This ring turns a robot's wrist link and is also the inner ring of the joint's bearing. z = 0 is the face toward the gear.
- Gear cup, at z = 0: six M5 screws on 19 mm from 30°, reaching 7 mm in. Three 2.5 mm spring pins on 15 mm from 60°, driven in from the link's side. A 9.99 mm spigot enters the centre by 3 mm.
- Link: six M5 screws on 27 mm from 0°, and a 10 mm stub, 8 mm long, for a 10 H7 bore.
- Rollers of 4 mm on a 42.5 mm circle at z = 4.5, tilted 45° in turn, inside a fixed ring of 43.3 mm bore.
- A lip seal for a 38 mm shaft, z = 9.5 to 13.5. Its fixed collar ends at 13.5, and the link must clear it.
- 70 N m torque, 64 N m tilt, 3,200 N axial, 2,100 N radial.
- 3,000 a year.

Raceway and threads want opposite things. The rollers need a hard surface, while the link's M5 threads pass only 2.3 mm inside the raceway's relief and should stay tough. So the ring is 100Cr6, turned, drilled and tapped soft, then induction hardened only at the raceway and the seal's track, and ground there.

It is 14 mm thick, which puts the link's face 0.5 mm above the fixed collar. That face is 33.6 mm across.

The link's threads are blind, tapped 10 mm deep, so they open no path for grease. At 9 kN a screw and a friction of 0.15 they hold 6 × 9,000 × 0.15 × 0.0135 = 109 N m. The cup's threads go right through and lie between the link's, with 2.1 mm of steel between neighbours. The pin holes go through too, with a wider countersink on the link's side, where the pins start. One 10 mm bore centres both the spigot and the stub.

The part in FreeCAD (millimetres):

```python
"""Output ring."""

import FreeCAD as App
import Part
from FreeCAD import Vector
from math import radians, sqrt, tan

EDGE, SMALL_EDGE = 0.5, 0.3  # chamfers
ROOT = 0.5  # radius in the corners of hardened rings
HOLE_EDGE = 0.15  # countersink at the mouths of holes
DRILL_POINT = 140
PITCH = {3: 0.5, 4: 0.7, 5: 0.8}  # metric coarse threads
BODY_H = 21
OUTER_H = 11.5
COLLAR_H = 4
SEAL_BORE = 38
ROLLER_PCD = 42.5
ROLLER_D = 4
ROLLER_DROP = 9.5  # from the output face to the rollers' plane
PRELOAD = 0.003  # rollers are picked by grade to be this much larger than the room between the ground raceways
VEE = (ROLLER_D - PRELOAD) / sqrt(2)  # from the roller circle to the apex of each raceway
RELIEF_W, RELIEF_DEPTH = 1, 0.1  # grinding relief, and how far it passes the apex
INNER_LAND_D = ROLLER_PCD - 0.8
OUTPUT_H, INNER_LAND_H = 14, 8.5
FACE_D, FACE_STEP = 33.6, 0.5
OUTPUT_BORE = 10  # size 17 output pilot, 10 H7
OUTPUT_PCD, OUTPUT_N, OUTPUT_THREAD = 27, 6, 5  # size 17 output face: 6 x M5 on 27
OUTPUT_TAP_DEPTH, OUTPUT_DRILL_DEPTH = 10, 11.5
CUP_SCREW_PCD, CUP_SCREW_N, CUP_SCREW_D, CUP_SCREW_ANGLE = 19, 6, 5, 30
DOWEL_PCD, DOWEL_N, DOWEL_D, DOWEL_ANGLE = 15, 3, 2.5, 60
HUB_REACH = 9.5
Z_FLANGE = HUB_REACH
Z_JOINT = Z_FLANGE + BODY_H
Z_SEAT = Z_JOINT + OUTER_H
Z_FACE = Z_SEAT + COLLAR_H + FACE_STEP
Z_ROLLERS = Z_FACE - ROLLER_DROP
Z_OUTPUT = Z_FACE - OUTPUT_H
INNER_RACE_Z = Z_ROLLERS - Z_OUTPUT
AXIS = Vector(0, 0, 1)


def half_section(*corners):
    """The half section of a turned piece through corners (diameter, z)."""
    points = [Vector(d / 2, 0, z) for d, z in corners]
    return Part.Face(Part.makePolygon(points + points[:1]))


def rims(part, *places):
    """The circular edges about the axis at places (diameter, z)."""
    circles = [e for e in part.Edges if isinstance(e.Curve, Part.Circle)]
    return [e for e in circles for d, z in places if abs(e.Curve.Radius - d / 2) < 1e-4 and (e.Curve.Center - Vector(0, 0, z)).Length < 1e-4]


def raceway(land_d, z):
    """Corners of a 90 degree raceway with its relief, from its lower edge on the land to its upper one."""
    side = 1 if land_d > ROLLER_PCD else -1
    apex_d = ROLLER_PCD + side * 2 * VEE
    half = abs(apex_d - land_d) / 2
    lower = [(land_d, -half), (apex_d - side * RELIEF_W, -RELIEF_W / 2), (apex_d + side * 2 * RELIEF_DEPTH, -RELIEF_W / 2)]
    return [(d, z + h) for d, h in lower] + [(d, z - h) for d, h in reversed(lower)]


def blind_thread(d, tap_depth, drill_depth):
    """A blind tapped hole below z = 0, with its countersink and the drill's point."""
    core = d - PITCH[d]
    point = core / 2 / tan(radians(DRILL_POINT / 2))
    section = half_section((0, 0), (d + 2 * HOLE_EDGE, 0), (d, -HOLE_EDGE), (d, -tap_depth), (core, -tap_depth), (core, -drill_depth), (0, -drill_depth - point))
    return section.revolve(Vector(0, 0, 0), AXIS, 360)


def sunk_hole(d, depth, edge, far_edge):
    """A through hole below z = 0, countersunk by edge at the top and by far_edge at the bottom."""
    section = half_section((0, 0), (d + 2 * edge, 0), (d, -edge), (d, far_edge - depth), (d + 2 * far_edge, -depth), (0, -depth))
    return section.revolve(Vector(0, 0, 0), AXIS, 360)


def on_circle(hole, pcd, n, angle=0):
    """Copies of a hole in the output face, evenly spaced on a pitch circle."""
    first = hole.translated(Vector(pcd / 2, 0, OUTPUT_H))
    return [first.rotated(Vector(0, 0, 0), AXIS, angle + i * 360 / n) for i in range(n)]


step_z = OUTPUT_H - FACE_STEP
load_hole = blind_thread(OUTPUT_THREAD, OUTPUT_TAP_DEPTH, OUTPUT_DRILL_DEPTH)
ring = half_section(
    (OUTPUT_BORE, 0), (INNER_LAND_D, 0), *raceway(INNER_LAND_D, INNER_RACE_Z), (INNER_LAND_D, INNER_LAND_H), (SEAL_BORE, INNER_LAND_H),
    (SEAL_BORE, step_z), (FACE_D, step_z), (FACE_D, OUTPUT_H), (OUTPUT_BORE, OUTPUT_H)).revolve(Vector(0, 0, 0), AXIS, 360)
ring = ring.makeChamfer(EDGE, rims(ring, (SEAL_BORE, step_z), (INNER_LAND_D, 0)))
ring = ring.makeChamfer(SMALL_EDGE, rims(ring, (OUTPUT_BORE, 0), (OUTPUT_BORE, OUTPUT_H), (INNER_LAND_D, INNER_LAND_H)))
ring = ring.makeChamfer(HOLE_EDGE, rims(ring, (FACE_D, OUTPUT_H)))
ring = ring.makeFillet(ROOT, rims(ring, (SEAL_BORE, INNER_LAND_H)))

holes = on_circle(load_hole, OUTPUT_PCD, OUTPUT_N)
holes += on_circle(sunk_hole(CUP_SCREW_D, OUTPUT_H, HOLE_EDGE, SMALL_EDGE), CUP_SCREW_PCD, CUP_SCREW_N, CUP_SCREW_ANGLE)
holes += on_circle(sunk_hole(DOWEL_D, OUTPUT_H, SMALL_EDGE, HOLE_EDGE), DOWEL_PCD, DOWEL_N, DOWEL_ANGLE)

result = ring.cut(holes)
Part.show(result)
```
